Design the piece that joins a 6.35 ± 0.13 mm stainless tube, 0.89 mm wall, to a flat polished gland; 5,000 are needed a year. Measured from the rear face of the hand-tight tube nut, the tube stops at 15.2 ± 0.5 mm, the nut's 7/16-20 UNF thread runs from 4.5 to 12.7 mm, and a sealing ferrule (7.1 mm nose, 10° taper) ends at 9.2 mm; the nut then advances 1.59 mm with 11.6 kN and 20 N m, and this piece must wedge the nose inward by 0.2 mm. Within 45 mm of that same face, a 9/16-18 UNF nut at 26 N m clamps the gland onto a 7.1 × 1.8 mm O-ring, which must stay put when the gland slides off sideways, while water, ethanol or gas at up to 350 bar, or steam at 121 °C, passes through at least 4 mm.

Thrust and corrosion settle the material: cold-drawn 316, yielding at 450 MPa or more. Between the tube thread's root and the 6.5 mm socket there are 38 mm², so 11.6 kN gives about 300 MPa.

It is turned from both ends of a sawn 5/8 in hexagon, which leaves 7.7 mm of drawn flats for the wrench. Plain necks give both threads room to run out.

The seat is a 20° cone from an 8.4 mm mouth. It closes the nose 0.2 mm in 0.55 mm of travel, and being steeper than the ferrule's taper it meets the nose first. The socket ends 7.9 mm in, on a ledge 0.95 mm wide that takes the tube's wall. The bore beyond is 4.6 mm, close to the tube's own.

The O-ring recess is 1.35 mm deep, for 25% squeeze. Its 10.3 mm lip is narrower than the 10.7 mm ring and keeps it in, and the wall slopes out 15° below, so that the lip overhangs the ring.

The model, in OpenSCAD:

```openscad
// Body. z = 0 is its mouth, 7.4 mm in from the rear face of the hand-tight tube nut.

$fn = 96;

INCH = 25.4;
TUBE_BORE = 6.5;  // takes 1/4 in instrument tube, 6.35 +-0.13
NUT_THREAD = 7 / 16 * INCH;
FACE_THREAD = 9 / 16 * INCH;
HEX_CHAMFER = 60;  // degrees from the axis
EDGE = 0.2;  // chamfer at the mouth of the through bore
BODY_AF = 5 / 8 * INCH;
// the hexagon's chamfers run between these diameters
BODY_LAND = 15.6;
BODY_OVER = 18.6;
TUBE_END = 11;  // its tip is inside the nut
BODY_HEX = 7.7;
FACE_END = 12.7;
BODY_LENGTH = TUBE_END + BODY_HEX + FACE_END;
TUBE_NECK = 9.3;
TUBE_NECK_LENGTH = 3;
FACE_NECK = 12.2;
FACE_NECK_LENGTH = 2.6;
NECK_FILLET = 0.6;
FACE_D = 12;
BORE = 4.6;
// the front ferrule's seat, held to half a degree
MOUTH = 8.4;
CONE_ANGLE = 20;
SOCKET_DEPTH = 7.9;  // the tube stops 0.6 in from the nut's rear
// the lip is narrower than the smallest ring, 10.4, and keeps it captive
RECESS_LIP = 10.3;
LIP_EDGE = 0.1;
// half dovetail
RECESS_DEPTH = 1.35;
DOVETAIL = 15;
RECESS_FILLET = 0.2;
RECESS_FLOOR = RECESS_LIP + 2 * (RECESS_DEPTH - LIP_EDGE) * tan(DOVETAIL);
eps = 0.01;

// Length of a cone between two diameters, at an angle to its axis.
function cone(d1, d2, angle = 45) = abs(d1 - d2) / 2 / tan(angle);

// Fillet as (diameter, z) points, about a centre given the same way.
function arc(d, z, r, from, to, steps = 16) =
    [for (i = [0:steps]) let (a = from + (to - from) * i / steps)
        [d + 2 * r * cos(a), z + r * sin(a)]];

// Turned piece from (diameter, z); z runs from the tube toward the seal face.
module turned(corners) {
    rotate_extrude()
        polygon([for (c = corners) [c[0] / 2, c[1]]]);
}

hex_to = TUBE_END + BODY_HEX;
crown = cone(BODY_LAND, BODY_OVER, HEX_CHAMFER);
tube_neck = TUBE_END - TUBE_NECK_LENGTH;
face_neck = hex_to + FACE_NECK_LENGTH;
floor = BODY_LENGTH - RECESS_DEPTH;

module outside() {
    turned(concat(
        [[0, 0], [TUBE_NECK, 0], [NUT_THREAD, cone(TUBE_NECK, NUT_THREAD)],
         [NUT_THREAD, tube_neck - cone(TUBE_NECK, NUT_THREAD)], [TUBE_NECK, tube_neck]],
        arc(TUBE_NECK + 2 * NECK_FILLET, TUBE_END - NECK_FILLET, NECK_FILLET, 180, 90),
        [[BODY_LAND, TUBE_END], [BODY_OVER, TUBE_END + crown],
         [BODY_OVER, hex_to - crown], [BODY_LAND, hex_to]],
        arc(FACE_NECK + 2 * NECK_FILLET, hex_to + NECK_FILLET, NECK_FILLET, 270, 180),
        [[FACE_NECK, face_neck], [FACE_THREAD, face_neck + cone(FACE_NECK, FACE_THREAD)],
         [FACE_THREAD, BODY_LENGTH - cone(FACE_D, FACE_THREAD)],
         [FACE_D, BODY_LENGTH], [0, BODY_LENGTH]]
    ));
}

// seat, tube socket, through bore and O-ring recess
module inside() {
    turned(concat(
        [[0, -eps], [MOUTH, -eps], [MOUTH, 0],
         [TUBE_BORE, cone(MOUTH, TUBE_BORE, CONE_ANGLE)], [TUBE_BORE, SOCKET_DEPTH],
         [BORE, SOCKET_DEPTH], [BORE, floor - EDGE], [BORE + 2 * EDGE, floor]],
        arc(RECESS_FLOOR - 2 * RECESS_FILLET / tan((90 - DOVETAIL) / 2),
            floor + RECESS_FILLET, RECESS_FILLET, -90, DOVETAIL),
        [[RECESS_LIP, BODY_LENGTH - LIP_EDGE],
         [RECESS_LIP + 2 * LIP_EDGE, BODY_LENGTH],
         [RECESS_LIP + 2 * LIP_EDGE, BODY_LENGTH + eps], [0, BODY_LENGTH + eps]]
    ));
}

difference() {
    intersection() {
        translate([0, 0, -eps])
            cylinder(r = BODY_AF / 2 / cos(30), h = BODY_LENGTH + 2 * eps, $fn = 6);
        outside();
    }
    inside();
}
```
